- Rear end of the bobbin on one stator tooth: insulates the coil, holds its two terminals and supports a circuit board.
- Datum: the steel's rear face, z = 0; x outward from the motor axis along the tooth.
- Tooth 6.2 wide from x = 22.9 to 32.3; its tip is 8.8 wide. A 1.4 hole lies at x = 33.25.
- Neighbouring teeth follow every 30°. The rotor turns inside radius 21.3 and ends level with the steel.
- Film 0.25 thick lines the slots on both sides of the tooth, under the coil, and laps this part up to z = 2.
- Coil: 88 turns of 0.55 wire. The start must come out from under the winding.
- Terminals: 1 mm pins at x = 21.6, y = ±2.9, from z = 2.6 to 9.1, wrapped three times and soldered.
- Board: underside at z = 7.5, 1.2 thick, with a 1.6 wide notch at x = 33.15.
- 200 V, up to 130 °C, later potted in epoxy.
- Twelve a motor, 240,000 a year.

At 240,000 a year the piece is injection-moulded round its two pins, in flame-retardant PBT with 30% glass for the heat of winding and solder.

The coil lies on a saddle 2.4 mm high with 0.5 mm rounded edges, so the wire does not bend over steel. The saddle is cored from below. The cheeks span 28.8° of the 30° pitch. The inner one is 5.2 mm high; the outer one, at 7.5 mm, is the board's rest.

Each pin stands in a 2.6 mm post that ends at 5.2 mm. Three turns of wire take 1.65 mm above it and stay under the board. A 1.2 mm slot between the posts lets the start wire out beneath the winding.

Below, a 1.3 mm peg enters the steel's hole and two lugs straddle the tooth tip. Above, a 1.4 mm peg reaches z = 9.6, which is 0.5 higher than the pins, so it guides the board before the pins meet their holes.

The model, in FreeCAD:

```python
"""Terminal insulator. The rear end of a bobbin, with a post moulded round each terminal, a slot that leads the start under the winding, and a peg for the board."""

from math import asin, cos, degrees, radians, sin, sqrt, tan

import FreeCAD as App
import Part
from FreeCAD import Vector

CORE_DRAFT = 3
EDGE = 0.3
MOULDED_PLAY = 0.1  # where a moulding fits metal
TOOTH_W, TIP_X, TIP_HALF, YOKE_X = 6.2, 22.9, 4.4, 32.3
STACK_HOLE_X, STACK_HOLE_D = 33.25, 1.4  # for the stacking pin, and then for the insulators' pegs
SADDLE_H, SADDLE_R, SADDLE_WALL, MOULD_DRAFT = 2.4, 0.5, 1.1, 0.5
INNER_CHEEK_R, INNER_CHEEK_H, OUTER_CHEEK_R, OUTER_CHEEK_H, CHEEK_ANGLE, PEG_DEPTH = 21.8, 5.2, 34.2, 7.5, 28.8, 1.5
TERMINAL_XY, TERMINAL_D, TERMINAL_LENGTH, TERMINAL_PROUD = (21.6, 2.9), 1, 6.5, 0.4
TERMINAL_POST_W = 2.6
TERMINAL_POST_FROM = 1.5
WIRE_SLOT_W = 1.2
BOARD_PEG_X, BOARD_PEG_D, BOARD_PEG_H = 33.15, 1.4, 2.1  # taller than the terminals, so that they lead the board on
RING_BOARD_T = 1.2


def polar(r, angle):
    return r * cos(radians(angle)), r * sin(radians(angle))


TERMINALS = [(TERMINAL_XY[0], side * TERMINAL_XY[1]) for side in (-1, 1)]  # start and finish, on one tooth
TERMINAL_FOOT = OUTER_CHEEK_H + RING_BOARD_T + TERMINAL_PROUD - TERMINAL_LENGTH


def line(a, b):
    return Part.LineSegment(a, b).toShape()


def drafted(outline, z, height, draft):
    """Loft from outline(0) at z to the outline inset by the draft."""
    near = outline(0)
    near.translate(Vector(0, 0, z))
    far = outline(abs(height) * tan(radians(draft)))
    far.translate(Vector(0, 0, z + height))
    return Part.makeLoft([near, far], True, True)


def side_angle(r, inset):
    """Where the inset side of a tooth's sector meets radius r."""
    return CHEEK_ANGLE / 2 - degrees(asin(inset / r))


def side_y(x, inset):
    """Where the inset side of a tooth's sector meets the line at x."""
    half = radians(CHEEK_ANGLE / 2)
    return x * tan(half) - inset / cos(half)


def cheek(r, x, inset):
    """Part of a tooth's sector: what lies between radius r and x."""
    ax, ay = polar(r, side_angle(r, inset))
    y = side_y(x, inset)
    a, b, c, d = Vector(ax, -ay, 0), Vector(ax, ay, 0), Vector(x, y, 0), Vector(x, -y, 0)
    return Part.Wire([Part.Arc(a, Vector(r, 0, 0), b).toShape(), line(b, c), line(c, d), line(d, a)])


def cheeks():
    """The coil's two walls."""
    inner = drafted(lambda i: cheek(INNER_CHEEK_R + i, TIP_X - i, i), 0, INNER_CHEEK_H, MOULD_DRAFT)
    outer = drafted(lambda i: cheek(OUTER_CHEEK_R - i, YOKE_X + i, i), 0, OUTER_CHEEK_H, MOULD_DRAFT)
    return [inner, outer]


def lug(inset):
    """The part of the inner cheek's outline that lies beside the tooth tip."""
    r, x = INNER_CHEEK_R + inset, TIP_X - inset
    y = TIP_HALF + MOULDED_PLAY / 2 + inset
    start, end = degrees(asin(y / r)), side_angle(r, inset)
    a = Vector(sqrt(r**2 - y**2), y, 0)
    middle = Vector(*polar(r, (start + end) / 2), 0)
    b = Vector(*polar(r, end), 0)
    c, d = Vector(x, side_y(x, inset), 0), Vector(x, y, 0)
    return Part.Wire([Part.Arc(a, middle, b).toShape(), line(b, c), line(c, d), line(d, a)])


def rounded_rectangle(x0, x1, y0, y1, radius, inset):
    r = radius - inset
    centres = [(x1 - radius, y1 - radius), (x0 + radius, y1 - radius), (x0 + radius, y0 + radius), (x1 - radius, y0 + radius)]
    corners = []
    for i, (x, y) in enumerate(centres):
        corners.append([Vector(x, y, 0) + Vector(*polar(r, 90 * i + turn), 0) for turn in (0, 45, 90)])
    edges = []
    for i, points in enumerate(corners):
        edges.append(Part.Arc(*points).toShape())
        edges.append(line(points[2], corners[(i + 1) % 4][0]))
    return Part.Wire(edges)


def saddle_pocket():
    x0, x1 = TIP_X + SADDLE_WALL / 2, YOKE_X - SADDLE_WALL / 2
    y = TOOTH_W / 2 - SADDLE_WALL
    return drafted(lambda i: rounded_rectangle(x0, x1, -y, y, SADDLE_R, i), 0, SADDLE_H - SADDLE_WALL, CORE_DRAFT)


def make_insulator():
    """The end of a bobbin: z = 0 lies on the stack; a peg in the stacking hole and two lugs beside the tooth tip locate it."""
    inner, outer = cheeks()
    saddle = Part.makeBox(YOKE_X - TIP_X + SADDLE_WALL, TOOTH_W, SADDLE_H, Vector(TIP_X - SADDLE_WALL / 2, -TOOTH_W / 2, 0))
    top_edges = [
        e for e in saddle.Edges
        if abs(e.CenterOfMass.z - SADDLE_H) < 1e-4 and abs(abs(e.CenterOfMass.y) - TOOTH_W / 2) < 1e-4 and e.BoundBox.XLength > 1
    ]
    saddle = saddle.makeFillet(SADDLE_R, top_edges)
    body = inner.multiFuse([outer, saddle]).cut(saddle_pocket())
    left_lug = drafted(lug, 0, -PEG_DEPTH, CORE_DRAFT)
    right_lug = left_lug.mirror(Vector(0, 0, 0), Vector(0, 1, 0))
    peg_r = (STACK_HOLE_D - MOULDED_PLAY) / 2
    peg = Part.makeCone(peg_r, peg_r - PEG_DEPTH * tan(radians(CORE_DRAFT)), PEG_DEPTH, Vector(STACK_HOLE_X, 0, 0), Vector(0, 0, -1))
    return body.multiFuse([left_lug, right_lug, peg]).removeSplitter()


def terminal_posts():
    posts = []
    for x, y in TERMINALS:
        x0, x1 = x - TERMINAL_POST_W / 2, TIP_X - SADDLE_R
        y0, y1 = y - TERMINAL_POST_W / 2, y + TERMINAL_POST_W / 2
        posts.append(drafted(
            lambda i: rounded_rectangle(x0, x1, y0, y1, SADDLE_R, i),
            TERMINAL_POST_FROM, INNER_CHEEK_H - TERMINAL_POST_FROM, MOULD_DRAFT,
        ))
    return posts


def make_terminal():
    pin = Part.makeCylinder(TERMINAL_D / 2, TERMINAL_LENGTH)
    return pin.makeChamfer(EDGE, [e for e in pin.Edges if isinstance(e.Curve, Part.Circle)])


insulator = make_insulator().multiFuse(terminal_posts()).removeSplitter()
for x, y in TERMINALS:
    insulator = insulator.cut(make_terminal().translated(Vector(x, y, TERMINAL_FOOT)))
wire_slot = Part.makeBox(TERMINAL_POST_W, WIRE_SLOT_W, INNER_CHEEK_H, Vector(TIP_X - TERMINAL_POST_W / 2, -WIRE_SLOT_W / 2, SADDLE_H))
insulator = insulator.cut(wire_slot)
board_peg = Part.makeCylinder(BOARD_PEG_D / 2, BOARD_PEG_H, Vector(BOARD_PEG_X, 0, OUTER_CHEEK_H))
board_peg = board_peg.makeChamfer(EDGE, [e for e in board_peg.Edges if e.BoundBox.ZMin > OUTER_CHEEK_H + BOARD_PEG_H / 2])

result = insulator.fuse(board_peg).removeSplitter()
Part.show(result)
```
